A wire spike swings on the side of a caulking gun's handle, and must stay at whatever angle the user leaves it. You are designing the pivot that holds it there.

Datum: the face of the handle's aluminium web on which the spike lies. The web is 3.5 mm thick, with a 4.0 mm hole. The spike's eye is bent from 2.5 mm wire, 5.5 mm inside and 10.5 mm outside. On it lies a wave washer with a 5.3 mm bore, 10 mm outside and 1 mm high when free. It gives the right friction when pressed down to 0.7 mm, and that must come out the same on every gun without adjustment.

The inside of the trigger sweeps past 5.6 mm from the datum, and at the same distance from the web's other face. The gun works in rain. We build 100,000 a year, one pivot in each.

The friction depends on a gap, so the gap should be made by the part and not by whoever closes the joint. I use a shouldered rivet, cold headed in C10C.

Its 5.1 mm shoulder is 3.2 mm long, for 2.5 mm of wire and 0.7 mm of washer, and stands on the web. The washer keeps its height as long as the shoulder doesn't sink into the web. It bears there on a ring of only 7.9 mm², and die-cast aluminium, which yields at about 160 MPa, gives way under some 1.3 kN. So the tail must be peened lightly, with an orbital tool that stops at a set height. The tail fills the 4 mm hole and is peened behind the web to 5.5 mm across and 1.2 mm high.

The head is 10.5 mm across, so it covers both the washer and the whole eye. It is only 1.5 mm high, and its top stands 4.7 mm from the web, which leaves 0.9 mm to the passing trigger. That is tight, and a taller head would soon rub.

The rivet is zinc plated and isn't hardened, since it has to be peened and the spike turns on it only now and then.

CAD program (FreeCAD, mm):

```python
"""Pin rivet, drawn as set.

The head bears on z = 0 and the shank points to -z. The web's face, the brief's datum, is at z = -3.2.
"""

import FreeCAD as App
import Part
from FreeCAD import Vector

BROAD_HEAD = (10.5, 1.5)
HEAD_LAND = 0.5
TAIL_HOLE = 4
PEENED = (5.5, 1.2)
WEB_T = 3.5
PIN_D = 2.5
WASHER_BORE = 5.3
WASHER_GAP = 0.7
PIN_GRIP = WASHER_GAP + PIN_D + WEB_T
BROAD_STEPS = [(WASHER_BORE - 0.2, WASHER_GAP + PIN_D), (TAIL_HOLE, PIN_GRIP)]


def dome(d, height):
    """A rivet head that stands on z = 0."""
    rise = height - HEAD_LAND
    r = ((d / 2) ** 2 + rise**2) / (2 * rise)
    blank = Part.makeCylinder(d / 2, 2 * height)
    return blank.common(Part.makeSphere(r, Vector(0, 0, height - r)))


head = BROAD_HEAD
steps = BROAD_STEPS
peened = True

part = dome(*head)
for d, depth in steps:
    part = part.fuse(Part.makeCylinder(d / 2, depth, Vector(0, 0, -depth)))
if peened:
    part = part.fuse(
        dome(*PEENED)
        .rotated(Vector(0, 0, 0), Vector(1, 0, 0), 180)
        .translated(Vector(0, 0, -PIN_GRIP))
    )

result = part.removeSplitter()
Part.show(result)
```
